This part encloses a surface-mounted door lock, ties its works to a timber door and guides its two bolts; 60,000 are needed a year. Measure heights from its lower end, distances from the spindle axis toward the door's edge (at 33.5 mm), and depths from the door's face. A latch 18.5 mm high, at depths 4.3 to 23, leaves past the edge at height 90.5, and a deadbolt 35.2 × 12.2 mm at height 37.5 and depth 12.5. Each may be pushed toward the door with 1 kN. On the room side, both at distance 0, come a handle boss with a 19 mm spigot at height 81.5, and a lock barrel 17.1 mm across at height 20.5. The barrel has a rib 5.8 mm wide reaching 17 mm above its axis, and two M4 screws 8.2 mm to each side and 12.7 above. A post's 4 mm tenon sits at distance −18, height 75.5. Steel studs, welded to the inner side of the face at depth 23.5, hold the works. A coil spring, 7.5 mm outside and 6.4 inside, pushes rearward at height 97.7, depth 15.1. The gap at the door's edge is 4 mm.

One piece of 1.5 mm DC01 steel can be face, three walls and edge plate, so I pierce and fold it in a progressive die, and powder coat it once the studs are welded on and the post and boss staked in. The barrel comes later, so I pierce its hole with 0.18 mm a side: a coat of 0.06 to 0.08 mm then leaves 0.1 to 0.12 mm, where a hole with 0.1 mm a side would keep as little as 0.02 mm unless it were plugged. The M3 holes tapped in the studs must be plugged while the case is coated. The back stays open for assembly.

The edge plate runs 15 mm past the door's face, where two countersunk screws hold it. Two more screws pass through the face. At 1.5 mm it leaves 2.5 mm of the edge gap.

The deadbolt's window is 35.7 × 12.7 mm, which leaves 0.25 mm a side for paint and sliding. Levered by the keeper, the bolt presses with about 1.1 kN on 34 × 1.5 mm of edge: 22 MPa. The latch's shorter edge sees about 44 MPa.

The latch's window runs into the fold and leaves a curled lip for the latch to slide under. Slits 0.75 mm wide free the top and bottom folds. Beyond them these walls widen to within 0.2 mm of their neighbours. A dimple 1.5 mm high, 6 mm across at its foot, centres the coil spring.

CAD program (FreeCAD, mm):

```python
"""Case."""

import FreeCAD as App
import Part
from FreeCAD import Vector
from math import cos, radians, sin

EDGE = 0.3
PLAY = 0.3
M4_CLEAR = 4.5
HEIGHT, WIDTH, DEPTH, BACKSET, FLANGE, FLANGE_R = 112, 60, 25, 35, 15, 1.5
SHEET, BEND_R = 1.5, 0.8
REAR, FOLD, INSIDE, MID = BACKSET - WIDTH, SHEET + BEND_R, DEPTH - SHEET, DEPTH / 2
END_INSET, CORNER_GAP, WINDOW_PLAY = 0.3, 0.2, 0.35
RELIEF, RELIEF_L = 0.75, 2  # slit beside the top and bottom folds
FIXING_D, FIXINGS = 5.5, [(REAR + 5.5, y) for y in (7, HEIGHT - 7)]
FLANGE_HOLE, FLANGE_SINK, FLANGE_HOLES = 4.5, 6.5, (13.5, 75.5)
LIP_W, LIP_ANGLES = 9.6, (6, 48)  # the lip curls with the fold instead of lying flat
DIMPLE_D, DIMPLE_H = 3, 1.5  # seat of the latch spring
PLATE_LEVEL = 2
PLATE_T = 2
PLATE_TOP = PLATE_LEVEL + PLATE_T
FOOT_LEVEL = 16.7
POST = (-18, 75.5)
TENON_D = 4
FOLLOWER_Y = 81.5
SPIGOT_D = 19
LATCH_Y = 90.5
LATCH_H = 18.5
LATCH_BACK = PLATE_TOP + PLAY
LATCH_TAIL_T = 3
LATCH_SPRING_Y = 97.7
LATCH_TAIL_TOP = FOOT_LEVEL - 0.1
LATCH_AXIS = LATCH_TAIL_TOP - LATCH_TAIL_T / 2
BOLT_Y = 37.5
BOLT_H = 35
BOLT_T = 12
PLUG_Y = 20.5
BARREL_D = 16.5
RIB_W = 5.8
INNER_SCREWS = [(x, 12.7) for x in (-8.2, 8.2)]
OUTER_D = 25
ECCENTRIC = 4.5
BARREL_PLAY = 0.18  # in the case, before a coat of up to 0.08
CHAMBER_TOP = OUTER_D / 2 + ECCENTRIC


def polar(r, angle):
    return r * cos(radians(angle)), r * sin(radians(angle))


LIP = sorted((LATCH_Y + side * half, angle) for side in (-1, 1) for half, angle in zip((LATCH_H / 2 + WINDOW_PLAY, LIP_W / 2), LIP_ANGLES))


def channel(across, left, right, right_end=0):
    """Section of the case's face between two folded walls."""
    level = DEPTH - FOLD
    bend_left, bend_right = left + FOLD, right - FOLD

    def point(u, z):
        return across * u + Vector(0, 0, z)

    def line(start, end):
        return Part.makeLine(point(*start), point(*end))

    def bend(u, r, side):
        x, z = polar(r, 45)
        return Part.Arc(
            point(u + side * r, level), point(u + side * x, level + z), point(u, level + r)
        ).toShape()

    return Part.Face(Part.Wire([
        line((left, 0), (left + SHEET, 0)),
        line((left + SHEET, 0), (left + SHEET, level)),
        bend(bend_left, BEND_R, -1),
        line((bend_left, INSIDE), (bend_right, INSIDE)),
        bend(bend_right, BEND_R, 1),
        line((right - SHEET, level), (right - SHEET, right_end)),
        line((right - SHEET, right_end), (right, right_end)),
        line((right, right_end), (right, level)),
        bend(bend_right, FOLD, 1),
        line((bend_right, DEPTH), (bend_left, DEPTH)),
        bend(bend_left, FOLD, -1),
        line((left, level), (left, 0)),
    ]))


def barrel_outline(play=0):
    """The inner barrel with its pin rib, where it passes through the case."""
    barrel = Part.makeCylinder(BARREL_D / 2 + EDGE + play, SHEET, Vector(0, PLUG_Y, INSIDE))
    rib_w = RIB_W + 2 * play
    rib = Part.makeBox(rib_w, CHAMBER_TOP + play, SHEET, Vector(-rib_w / 2, PLUG_Y, INSIDE))
    return barrel.fuse(rib)


def case_holes():
    holes = [barrel_outline(BARREL_PLAY)]
    screws = [(x, PLUG_Y + y) for x, y in INNER_SCREWS]
    for places, d in (
        (screws, M4_CLEAR),
        (FIXINGS, FIXING_D),
        ([POST], TENON_D + 0.1),
        ([(0, FOLLOWER_Y)], SPIGOT_D + 0.1),
    ):
        holes += [Part.makeCylinder(d / 2, SHEET, Vector(x, y, INSIDE)) for x, y in places]
    return holes


left, right = REAR + FOLD, BACKSET - FOLD
middle, sill = (left + right) / 2, LATCH_BACK - WINDOW_PLAY

# Rear wall, face and forend
case = channel(Vector(1, 0, 0), REAR, BACKSET, -FLANGE).extrude(Vector(0, HEIGHT, 0))
flange_corners = [
    e for e in case.Edges
    if e.BoundBox.ZMax < -FLANGE + 0.01 and e.BoundBox.YLength < 0.01
]
case = case.makeFillet(FLANGE_R, flange_corners)
end_cut = END_INSET + FOLD
for y in (0, HEIGHT):
    case = case.cut(
        Part.makeBox(right - left, 2 * end_cut, 2 * FOLD, Vector(left, y - end_cut, DEPTH - FOLD))
    )

# Top and bottom walls, which widen beyond their reliefs to close the corners
walls = channel(Vector(0, 1, 0), END_INSET, HEIGHT - END_INSET)
walls.translate(Vector(left + RELIEF, 0, 0))
case = case.fuse(walls.extrude(Vector(right - left - 2 * RELIEF, 0, 0)))
wall_w = WIDTH - 2 * (SHEET + CORNER_GAP)
for y in (END_INSET, HEIGHT - END_INSET - SHEET):
    case = case.fuse(
        Part.makeBox(wall_w, SHEET, DEPTH - FOLD - RELIEF_L, Vector(middle - wall_w / 2, y, 0))
    )
case = case.removeSplitter()

# Bolt windows, and the lip that the latch bears on as the door shuts
window_h = LATCH_H + 2 * WINDOW_PLAY
case = case.cut(
    Part.makeBox(2 * FOLD, window_h, DEPTH - FOLD - sill, Vector(right, LATCH_Y - window_h / 2, sill))
)
lip_sections = [
    Part.makePolygon([
        Vector(right + x, y, DEPTH - FOLD + z)
        for x, z in ((0, 0), (2 * FOLD, 0), polar(2 * FOLD, 90 - angle), (0, 0))
    ])
    for y, angle in LIP
]
case = case.cut(Part.makeLoft(lip_sections, True, True))
window_h, window_t = BOLT_H + 2 * WINDOW_PLAY, BOLT_T + 2 * WINDOW_PLAY
case = case.cut(
    Part.makeBox(2 * FOLD, window_h, window_t, Vector(right, BOLT_Y - window_h / 2, MID - window_t / 2))
)

# Holes in the flange and the face
for y in FLANGE_HOLES:
    place, inward = Vector(BACKSET, y, -FLANGE / 2), Vector(-1, 0, 0)
    hole = Part.makeCylinder(FLANGE_HOLE / 2, SHEET, place, inward)
    sink = Part.makeCone(
        FLANGE_SINK / 2, FLANGE_HOLE / 2, (FLANGE_SINK - FLANGE_HOLE) / 2, place, inward
    )
    case = case.cut(hole.fuse(sink))
for hole in case_holes():
    case = case.cut(hole)

# Dimple for the latch spring
dimple, hollow = (
    Part.makeCone(
        DIMPLE_D / 2 + DIMPLE_H, DIMPLE_D / 2, DIMPLE_H,
        Vector(x, LATCH_SPRING_Y, LATCH_AXIS), Vector(1, 0, 0),
    )
    for x in (REAR + SHEET, REAR)
)
case = case.fuse(dimple).cut(hollow)

result = case.removeSplitter()
Part.show(result)
```
